Design the outer cover of a plug-in surge protection cartridge. It closes the carrier that holds the live parts, and is what the user grips. Zero is the middle of the cartridge's place on the bay floor.

- Bay: 45.3 mm long, cartridges 17.8 mm apart, shoulders 28.5 mm up. Each end wall has two guide ribs per cartridge, 1.3 mm wide, 15.5 mm high and 1.2 mm proud, 4.75 mm either side of the middle.
- Carrier: 42.3 mm long at its foot and 41.6 mm at its top, 14.6 mm wide, 37.4 mm high; it must seat on the floor. Wedges near its foot, up to 6 mm high, reach 7.8 mm from the middle on one flank; on the other, contacts reach 7.65 mm, up to 17.5 mm high. A barb at each end, 5 mm wide, stands 21.95 mm from the middle, with its catching edge 6 mm up.
- A flag 8 mm wide, about 40 mm up, must show from above, 14.5 mm from the middle.
- Gas from a melting joint leaves the carrier at one end, 25.5 to 29.8 mm up, 5.8 to 7.4 mm off centre.
- Above the shoulders, at most 45 mm long; at most 54 mm high.
- Pushed in with 100 N, pulled out by hand with up to 60 N.
- IP20, flame retardant, 60 °C; 200,000 a year.

Fingers must not reach the live parts, so the sleeve is one deep cap without a joint in its sides, injection moulded in flame-retardant PA6. The core is tapered by 0.5°. Slides form the outside, which can then stay parallel: 17.6 mm wide all the way up, 0.2 mm from the next cartridge.

At the mouth the flanks are 0.9 mm thick and the ends 1.2 mm, which leaves 15.8 × 42.6 mm for the carrier.

Two slits in each end run on the bay's guide ribs. They also free a flap 8 mm wide, which snaps over the carrier's barb. The flap bends 0.7 mm over 10.3 mm, a strain of 1.5 × 1.34 × 0.7 / 10.3² = 1.3 %, which this nylon stands.

The lower edge stops 0.2 mm above the floor, so that the carrier seats first. Four ribs under the roof pass the 100 N push to the carrier.

Above the shoulders the body narrows to 44 mm, and grip ribs bring it back to 45 mm. A diamond window, 6.4 × 4.5 mm, shows the flag. Each end has a 1.6 mm slot, and the one beside the joint lets gas out.

The part in CadQuery (millimetres):

```python
"""Sleeve."""

import cadquery as cq

DRAFT = 0.5
PLAY = 0.15
EDGE_R = 0.6
CART_W, CART_L, CART_H, NOSE_L, STEP_Z = 17.6, 45, 46.2, 44, 32
BROW_Z, HUMP_Y, VALLEY_Y, VALLEY_Z = 45, (-20.5, -7, 7.5), (10.5, 18), 43.3
WINDOW_Y, WINDOW_W, WINDOW_L = 14.5, 6.4, 4.5
GRIP_W, GRIPS = 14.4, [(35.8, 38.6), (41.2, 43.6)]
VENT_X, VENT_Z = (-7.4, -5.8), (25.5, 29.8)
HEM_Z = 0.2  # the sleeve ends short, so that the carrier seats on the bay floor
CATCH_W, CATCH_Z, FLAP_W, FLAP_H, SLIT = 5, (6, 9.5), 8, 16, 1.5  # the slits beside the flaps run on the bay's guide ribs
SKIN, SIDE_SKIN = 1.2, 0.9
CARRIER_H = 37.4
CARRIER_Y = CART_L / 2 - SKIN - PLAY


def span(sketch, u0, u1, v0, v1):
    """A rectangle between limits, in the sketch."""
    return sketch.push([((u0 + u1) / 2, (v0 + v1) / 2)]).rect(abs(u1 - u0), abs(v1 - v0)).reset()


def sleeve_hollow():
    section = cq.Sketch().rect(CART_W - 2 * SIDE_SKIN, CART_L - 2 * SKIN).vertices().fillet(EDGE_R).reset()
    core = cq.Workplane("XY").placeSketch(section).extrude(CART_H, taper=DRAFT)
    profile = (
        cq.Workplane("YZ", origin=(0, 0, -SKIN))
        .moveTo(HUMP_Y[0] + 0.5, BROW_Z)
        .threePointArc((HUMP_Y[1], CART_H), (HUMP_Y[2] - 0.3, BROW_Z))
        .lineTo(VALLEY_Y[0] - 0.3, VALLEY_Z)
        .lineTo(VALLEY_Y[1] + 1, VALLEY_Z)
        .lineTo(VALLEY_Y[1] + 1.8, BROW_Z - 0.2)
        .lineTo(CART_L / 2, BROW_Z - 0.2)
        .lineTo(CART_L / 2, 0)
        .lineTo(-CART_L / 2, 0)
        .lineTo(-CART_L / 2, BROW_Z - 2.5)
        .close()
        .extrude(CART_W, both=True)
    )
    return core.intersect(profile)


low, high, brim = CART_L / 2, NOSE_L / 2, GRIPS[1][1]
sleeve = (
    cq.Workplane("YZ")
    .moveTo(HUMP_Y[0], BROW_Z)
    .threePointArc((HUMP_Y[1], CART_H), (HUMP_Y[2], BROW_Z))
    .lineTo(VALLEY_Y[0], VALLEY_Z)
    .lineTo(VALLEY_Y[1], VALLEY_Z)
    .lineTo(VALLEY_Y[1] + 1, BROW_Z)
    .lineTo(high, BROW_Z)
    .lineTo(high, STEP_Z + 1)
    .lineTo(low, STEP_Z)
    .lineTo(low, HEM_Z)
    .lineTo(-low, HEM_Z)
    .lineTo(-low, STEP_Z)
    .lineTo(-high, STEP_Z + 1)
    .lineTo(-high, brim)
    .close()
    .extrude(CART_W / 2, both=True)
)
sleeve = sleeve.edges("|X").filter(lambda e: e.Center().z > VALLEY_Z - 1).fillet(1.2)
sleeve = sleeve.faces("|X").edges().filter(lambda e: e.Center().z > 1).fillet(0.3)

# grip ribs
for z0, z1 in GRIPS:
    grip = (
        cq.Workplane("YZ")
        .polyline([(high - 0.3, z0 - 0.3), (low, z0 + 0.3), (low, z1 - 0.5), (high - 0.3, z1 + 0.1)])
        .close()
        .extrude(GRIP_W / 2, both=True)
    )
    sleeve = sleeve.union(grip).union(grip.mirror("XZ"))

sleeve = sleeve.cut(sleeve_hollow())

# ribs that push the carrier home
ribs = (
    cq.Workplane("XY", origin=(0, 0, BROW_Z - SKIN))
    .rarray(CART_W / 2, 2 * (CARRIER_Y - 1), 2, 2)
    .rect(SIDE_SKIN, 2)
    .extrude(CARRIER_H + SKIN - BROW_Z, taper=DRAFT)
)
sleeve = sleeve.union(ribs)

# status window
window = (
    cq.Workplane("XY", origin=(0, 0, VALLEY_Z))
    .polyline([
        (0, WINDOW_Y - WINDOW_L / 2),
        (WINDOW_W / 2, WINDOW_Y),
        (0, WINDOW_Y + WINDOW_L / 2),
        (-WINDOW_W / 2, WINDOW_Y),
    ])
    .close()
    .extrude(SKIN, both=True)
)
sleeve = sleeve.cut(window)

slit_x = (FLAP_W + SLIT) / 2
openings = span(cq.Sketch(), *VENT_X, *VENT_Z)
openings = span(openings, -CATCH_W / 2 - PLAY, CATCH_W / 2 + PLAY, CATCH_Z[0] - 2 * PLAY, CATCH_Z[1])  # flaps that snap over the barbs
openings = (
    openings.push([(-slit_x, FLAP_H / 2), (slit_x, FLAP_H / 2)])
    .trapezoid(SLIT, FLAP_H, 90 - DRAFT)
    .reset()
    .push([(-slit_x, 0), (slit_x, 0)])
    .regularPolygon(SLIT + HEM_Z, 4)  # lead-in
    .reset()
    .clean()
)
sleeve = sleeve.cut(cq.Workplane("XZ").placeSketch(openings).extrude(CART_L, both=True))

result = sleeve
```
